This plate is the floor of a serving robot's base; 1,500 a year. Datum: middle of the wheel axle line, x across, y rearward. The skirt leaves x ±223, y −237 to 252.

Tyres 170 × 45 at x ±180, axle 38 above the plate, pass through and swing 12° up and 7° down about pivots at (±125, −78). Motor clamps, 32 × 48 at (±125, 0), a battery 150 × 240 with 8 mm corners at the centre, with its cradle's end lips, 120 wide and 245 over both, and a fan unit 88 × 60 at (0, −160) leave downward. Castors sweep 53 mm round (±136, −168), swinging with the pivots, and (±136, 188). Contacts of 20 mm pass at (±22, 165).

Pivot forks take M6 screws, 20 × 24 apart, and 5 mm dowels 32 apart; each carries about 300 N. M8 pillars stand at (±190, ±106) and (±72, ±203), 8.8 mm spigots at (±125, 55). M5 screws: (±90, ±50 and ±78), (±57, −136 and −184). M4: (±48, 165), (±30, 219). The bumper's 2.5 mm lead rises past the rear edge at (−68, 241).

Much of this plate is openings, so what remains has to be stiff and has to hold threads. I take 8 mm S235: an M8 thread in it is as deep as its diameter, and no nuts are needed below, where the floor is close. A folded tray of thinner sheet would lose its edges at the corners, where the castors sweep.

One laser-cut outline does all the clearing. The tyre windows are 57 × 174 mm and run into the clamp openings, so a motor drops out with its clamp. The corner notches have a radius of 55 mm at the rear and 59 mm at the front, where the castors also swing. The battery opening is 153 × 247 mm, and the 92 mm fan opening runs into it. The strip left outside each tyre is 12.5 mm wide.

Dowel holes are 5.2 mm for 5 mm pins, and fork screws pass 6.6 mm holes. The remaining screw holes are tapped. Powder coat covers the plate against mop water.

The part in CadQuery (millimetres):

```python
"""Chassis plate; z = 0 is its underside, 46 below the axle line."""

import math
import cadquery as cq

HALF_WIDTH, FRONT, REAR = 211, 225, 240
BOW, CORNER = 1100, 88  # radii of the ends and of the corners
PANEL_Y = 235
CHASSIS_T = 8
DECK_PILLAR = (190, 106)
SKIRT_PILLAR = (72, 203)
LIDAR_Y = -160
TRACK = 360
WHEEL_D = 170
TYRE_W = 45
CARRIER_X = 125
PIVOT_Y = -78
CARRIER_W = 32
CLAMP_L = 48
FORK_SCREWS = (20, 24)
DOWEL_HOLE = 5.2
DOWEL_PITCH = 32
ROD_Y = 55
ROD_SEAT = 9
CASTOR_X, FRONT_CASTOR_Y, REAR_CASTOR_Y = 136, 168, 188  # as far into the corners as they can swivel inside the skirt
CASTOR_ROOM = (59, 55)
NOTCH_TURN = 25
SHEET = 2
BATTERY = (150, 240, 80)  # 7 x 12 cells of 18650
SHELF_SCREW, CRADLE_SCREW = (90, 78), (90, 50)  # from above and from below
FAN_PLATE_SCREWS = (114, 48)
FAN_OPENING = (92, 64)
LEAD_NOTCH = (14, 10)
LEAD_X = -68
CONTACT = (22, 165)
CONTACT_D = 20
INSULATOR_SCREW = 48
PANEL_FOOT_SCREW = (30, PANEL_Y - 16)
SIDES = (-1, 1)


def both(points):
    """Each point, and its twin on the other side."""
    return [(s * p[0], *p[1:]) for p in points for s in SIDES]


def four(x, y):
    return both([(x, -y), (x, y)])


def plan(grow=0.0):
    """The base: straight flanks, bowed ends and round corners."""
    body = cq.Workplane("XY").rect(2 * (HALF_WIDTH + grow), BOW).extrude(CHASSIS_T)
    for y in (BOW - FRONT, REAR - BOW):
        body = body.intersect(cq.Workplane("XY").center(0, y).circle(BOW + grow).extrude(CHASSIS_T))
    return body.edges("|Z").fillet(CORNER + grow)


def bores(points, d):
    """Upright holes; a tapped hole is drawn at its major diameter."""
    return cq.Workplane("XY").pushPoints(points).circle(d / 2).extrude(CHASSIS_T)


def opening(points, width, length, radius):
    """Rectangular openings with round corners."""
    return cq.Workplane("XY").pushPoints(points).rect(width, length).extrude(CHASSIS_T).edges("|Z").fillet(radius)


def around(centres, dx, dy):
    """A rectangular pattern about each centre; a pitch of 0 leaves a single row."""
    return [(x + i, y + j) for x, y in centres for i in sorted({-dx / 2, dx / 2}) for j in sorted({-dy / 2, dy / 2})]


PILLARS = four(*DECK_PILLAR) + four(*SKIRT_PILLAR)
CASTORS = both([(CASTOR_X, -FRONT_CASTOR_Y), (CASTOR_X, REAR_CASTOR_Y)])
RODS, PIVOTS = both([(CARRIER_X, ROD_Y)]), both([(CARRIER_X, PIVOT_Y)])

plate = plan(10)
for x, y in CASTORS:
    room = CASTOR_ROOM[y > 0]
    turn = math.copysign(90, y) - math.copysign(NOTCH_TURN, x * y)
    notch = (
        cq.Workplane("XY", origin=(x, y, 0))
        .transformed(rotate=(0, 0, turn))
        .center(room, 0)
        .slot2D(4 * room, 2 * room)
        .extrude(CHASSIS_T)
    )
    plate = plate.cut(notch)

# the sharp corners where the castor notches meet the rim
plate = (
    plate.edges("|Z")
    .filter(lambda e: abs(e.Center().y) > FRONT_CASTOR_Y and math.hypot(e.Center().x, e.Center().y) > REAR)
    .fillet(5)
)

plate = (
    plate.cut(opening(both([(TRACK / 2, 0)]), TYRE_W + 12, WHEEL_D + 4, 8))
    # each motor drops out with its clamp
    .cut(opening(both([(CARRIER_X + CARRIER_W / 2, 0)]), 2 * CARRIER_W + 6, CLAMP_L + 6, 5))
    # and the battery with its cradle
    .cut(opening([(0, 0)], BATTERY[0] + 3, BATTERY[1] + 2 * SHEET + 3, 14))
    # and the fan with the lidar
    .cut(opening([(0, LIDAR_Y + FAN_OPENING[1] / 2)], FAN_OPENING[0], 2 * FAN_OPENING[1], 5))
    .cut(bores(both([CONTACT]), CONTACT_D + 8))
    .cut(opening([(LEAD_X, REAR + 7)], LEAD_NOTCH[0], 2 * LEAD_NOTCH[1], 5))
)

tapped_m5 = four(*SHELF_SCREW) + four(*CRADLE_SCREW) + around([(0, LIDAR_Y)], *FAN_PLATE_SCREWS)
for points, d in (
    (PILLARS, 8),
    (RODS, ROD_SEAT),
    (around(PIVOTS, *FORK_SCREWS), 6.6),
    (around(PIVOTS, 0, DOWEL_PITCH), DOWEL_HOLE),
    (tapped_m5, 5),
    (both([(INSULATOR_SCREW, CONTACT[1]), PANEL_FOOT_SCREW]), 4),
):
    plate = plate.cut(bores(points, d))

result = plate
```
